Design the shelf that holds tool holders in a cart. It bolts between two channel-shaped side panels and also braces them against leaning over.

From the middle of its top surface:
- The panels leave 742.7 mm lengthwise and 660.7 mm crosswise.
- M6 screws come through front and back at ±355 mm, 14 and 43 mm down. Others come through each end at ±157 mm, 28 mm down, and, one position lower, also at ±269 mm, 17 mm down.
- In the top position, handle nuts inside the ends begin 52 mm down.
- Each holder sits in a snap-in socket that needs a 52.1 mm hole in 2.66 mm sheet. Its ring is 76 mm across.
- At least 40 sockets, centres 95 mm apart or more.
- A stiffening strip runs crosswise under the middle; keep it clear.
- Load: 1,080 N spread, and 0.3 g stops.
- Powder coated. 1,200 a year.

The sockets settle the sheet at 2.66 mm, so stiffness has to come from folds. The plate is a laser-cut pan in S235 with all four edges bent down. The front and back edges are 52 mm deep, enough for two screws one above the other at each corner, which is what resists leaning. The end edges stop at 44 mm, 8 mm above the handle's nuts.

Forty-four holes stand in eight staggered columns, 92 mm apart. Nearest centres are 107 mm apart, and the centreline stays free for the strip.

There is 1 mm of play on every side for the powder coat and the scatter of four bends; the screws pull the faces together. Corner holes are round, because they brace the cart. The end holes are 10 × 7 mm slots, so they line up in spite of the play. Small reliefs at the corners let the four bends meet.

The model, in build123d:

```python
"""Tool plate."""

from build123d import *

T = 2.66  # 12 gauge
BEND_R = 2.5
RELIEF = T / 2  # a pan's corner relief reaches this far past the bends, with this radius
SEAM = 0.3  # above it, each wall ends this far short of the next
CORNER_R = 3
BOLT_HOLE, BOLT_SLOT = 7, 10  # M6; slots only where the load runs across them
WIDTH = 748
DEPTH = 666
FLANGE = 38
CORNER_DROPS = (14, 43)  # corner bolts under a plate's top; the upper one lies clear of the bend
SIDE_DROP, SIDE_SPAN = 28, 314  # side bolts
PLATE_PLAY = 1  # a side, for the powder coat and the scatter of four bends
PLATE_L = WIDTH - 2 * (T + PLATE_PLAY)
PLATE_W = DEPTH - 2 * (T + PLATE_PLAY)
PLATE_EDGE = 52
PLATE_END = 44  # the edges along the panels stop above the handle's nuts
SOCKET_HOLE = 52.1  # with room for the coat and for the nylon to swell
COLUMNS, ROWS, COLUMN_PITCH, ROW_PITCH = 8, 11, 92, 55.5
SOCKETS = {(c, r): ((c - (COLUMNS - 1) / 2) * COLUMN_PITCH, (r - (ROWS - 1) / 2) * ROW_PITCH)
           for c in range(COLUMNS) for r in range(ROWS) if (c + r) % 2}  # staggered: five and six a column
BRACKET_SPAN = 572
FOOT_HOLE_AT = 17
FOOT_HOLE_SPAN = 34  # between the handle's upper and lower screws; a plate at the second position shares the lower ones
HANDLE_HOLES = (BRACKET_SPAN - 2 * FOOT_HOLE_AT, FOOT_HOLE_SPAN)
END_SLOTS = ((SIDE_DROP, SIDE_SPAN), (FOOT_HOLE_SPAN / 2, HANDLE_HOLES[0]))  # (drop, span) in a plate, for side and handle screws
UP = (Align.CENTER, Align.CENTER, Align.MIN)


def raised_corners(sheet):
    """The cut corners of a sheet piece that stand above its foot."""
    return [edge for edge in sheet.edges() if abs(edge.length - T) < 1e-4 and edge.center().Z > T]


def pan(length, width, height, ends, radius):
    """A sheet on z = 0 with four edges folded up into closed corners; ends: the heights at -x and +x."""
    notch, seam = 2 * (radius + T + RELIEF), 2 * (T + SEAM)
    with BuildPart() as relief:
        Box(notch, notch, notch)
        fillet(relief.edges(), RELIEF)
    with BuildPart() as part:
        Box(length, width, height, align=UP)
        fillet(part.edges().group_by(Axis.Z)[0], radius + T)
        offset(amount=-T, openings=part.faces().sort_by(Axis.Z)[-1])
        with GridLocations(length, width, 2, 2):
            Box(seam, seam, height, align=UP, mode=Mode.SUBTRACT)
        with Locations((-length / 2, 0, ends[0]), (length / 2, 0, ends[1])):
            Box(seam, width, height, align=UP, mode=Mode.SUBTRACT)
        fillet(raised_corners(part), CORNER_R)
        with GridLocations(length, width, 2, 2):
            add(relief.part, mode=Mode.SUBTRACT)
    return part.part


with BuildPart() as plate:
    add(pan(PLATE_L, PLATE_W, PLATE_EDGE, (PLATE_END, PLATE_END), BEND_R), rotation=(180, 0, 0))
    with Locations(*SOCKETS.values()):
        Hole(SOCKET_HOLE / 2)
    with BuildSketch(Plane.XZ), Locations([(0, -drop) for drop in CORNER_DROPS]), GridLocations(WIDTH - FLANGE, 0, 2, 1):
        Circle(BOLT_HOLE / 2)  # round, as these brace the cart
    extrude(amount=DEPTH, both=True, mode=Mode.SUBTRACT)
    with BuildSketch(Plane.YZ):
        for drop, span in END_SLOTS:
            with Locations((0, -drop)), GridLocations(span, 0, 2, 1):
                SlotOverall(BOLT_SLOT, BOLT_HOLE)
    extrude(amount=WIDTH, both=True, mode=Mode.SUBTRACT)

result = plate.part
```
